A push cultivator has two handles, left and right, held with bare hands in cold weather. Measure along the shaft from the wheel's axle, which is 305 mm above ground; the shaft rises rearward at 37.7°.

- A steel bracket lies on the inner face, with M8 bolts at 33 and 71 mm. Keep 15 mm clear around the axle.
- A frame support crosses the inner face, with an M8 bolt at 456 mm.
- A cross brace sits on the upper edge at 896 mm. Its 6.3 mm screw enters the handle by 29 mm.
- The grip is about 1 m above ground and falls towards the user at 20 to 25° below horizontal.
- Each hand pushes with up to 142 N along the shaft and may lift with 50 N, about 1,200 mm from the axle.
- It must fit a 1,400 mm parcel.
- Rain and damp storage.
- 20,000 a year in total; one pattern for both sides is preferred.

Oak suits bare hands in the cold and takes the brace screw directly. The shaft is 44 mm deep and 20 mm thick. Lifting with 50 N puts 50 x 0.744 = 37 N m on it at the support bolt, about 6 MPa, which is low for oak. The bolt holes lie on the centre line, where bending stress is least.

The grip turns down by 59.5° from the shaft, so it falls 22° below horizontal. Sawn from a straight board, it would have grain running across it and could snap. The stick is therefore steam bent first, then routed to outline, and the upper edge has a wide 220 mm radius to follow the bend.

Edges are rounded 8 mm at the grip and 3 mm along the shaft. The brace's pilot hole is 4.5 mm across and 33 mm deep, a little deeper than the screw.

The outline is the same from both faces, so one pattern serves left and right. It starts 20 mm from the axle, is 1,243 mm long, and is sealed against damp.

The model, in CadQuery:

```python
"""Handle."""

from math import cos, radians, sin, tan
import cadquery as cq

M8_HOLE = 8.5
HANDLE_H, HANDLE_EDGE = 44, 3
HANDLE_T = 20
HANDLE_START, HANDLE_END = 20, 1263
GRIP_EDGE, GRIP_TOP, GRIP_NECK, GRIP_DROP = 8, 20.5, -14.5, -158
GRIP_BACK = (1160, 59.5, 220)  # corner, angle and radius of the upper edge; opened to the steam bend, so that the grain follows it
GRIP_THROAT = (1055, 59.5, 142)  # crown, angle and radius of the lower edge
GRIP_START, GRIP_RUNOUT, HEEL_R = 1000, 16, 18
BRACKET_BOLTS, HEIGHT_BOLT, BRACE_AT = (33, 71), 456, 896
PILOT_D, PILOT_DEPTH = 4.5, 33


def shaft_outline():
    """The straight shaft, and a field round the grip that blunts its tip."""
    half, crown, low = HANDLE_H / 2, GRIP_THROAT[0], GRIP_DROP - HANDLE_T
    return (
        cq.Workplane("XY")
        .polyline([(HANDLE_START, -half), (crown, -half), (crown, low), (HANDLE_END, low), (HANDLE_END, half), (HANDLE_START, half)])
        .close()
    )


def grip_outline():
    """The curved grip; its edges run out past those of the shaft."""
    (corner, back_angle, back_r), (crown, throat_angle, throat_r) = GRIP_BACK, GRIP_THROAT
    back, throat, runout = radians(back_angle), radians(throat_angle), radians(GRIP_RUNOUT)
    wide = HANDLE_H / 2 + 2 * GRIP_EDGE
    heel = crown + throat_r * tan(throat / 2) + (GRIP_NECK - GRIP_DROP) / tan(throat)
    tip = corner + (GRIP_TOP - GRIP_DROP) / tan(back)

    # lengths of the tangents from each corner to its arc
    ahead, behind = throat_r * tan(runout / 2), throat_r * tan(throat / 2)
    heel_cut = HEEL_R * tan(throat / 2)
    back_cut, start_cut = back_r * tan(back / 2), back_r * tan(runout / 2)

    return (
        cq.Workplane("XY")
        .moveTo(GRIP_START - (wide - GRIP_TOP) / tan(runout), wide)
        .lineTo(0, wide)
        .lineTo(0, -wide)
        .lineTo(crown - ahead - (wide + GRIP_NECK) / tan(runout), -wide)
        # throat
        .lineTo(crown - ahead - ahead * cos(runout), GRIP_NECK - ahead * sin(runout))
        .tangentArcPoint((crown + behind + behind * cos(throat), GRIP_NECK - behind * sin(throat)), relative=False)
        # heel and tip
        .lineTo(heel - heel_cut * cos(throat), GRIP_DROP + heel_cut * sin(throat))
        .tangentArcPoint((heel + heel_cut, GRIP_DROP), relative=False)
        .lineTo(tip, GRIP_DROP)
        # upper edge
        .lineTo(corner + back_cut * cos(back), GRIP_TOP - back_cut * sin(back))
        .tangentArcPoint((corner - back_cut, GRIP_TOP), relative=False)
        .lineTo(GRIP_START + start_cut, GRIP_TOP)
        .tangentArcPoint((GRIP_START - start_cut * cos(runout), GRIP_TOP + start_cut * sin(runout)), relative=False)
        .close()
    )


shaft = shaft_outline().extrude(HANDLE_T / 2, both=True).faces("|Z").edges().fillet(HANDLE_EDGE)
grip = grip_outline().extrude(HANDLE_T / 2, both=True).faces("|Z").edges().fillet(GRIP_EDGE)

bolts = (
    cq.Workplane("XY")
    .pushPoints([(x, 0) for x in (*BRACKET_BOLTS, HEIGHT_BOLT)])
    .circle(M8_HOLE / 2)
    .extrude(HANDLE_T, both=True)
)
pilot = cq.Workplane("XZ", origin=(BRACE_AT, HANDLE_H / 2, 0)).circle(PILOT_D / 2).extrude(PILOT_DEPTH)

result = shaft.intersect(grip).cut(bolts).cut(pilot)
```
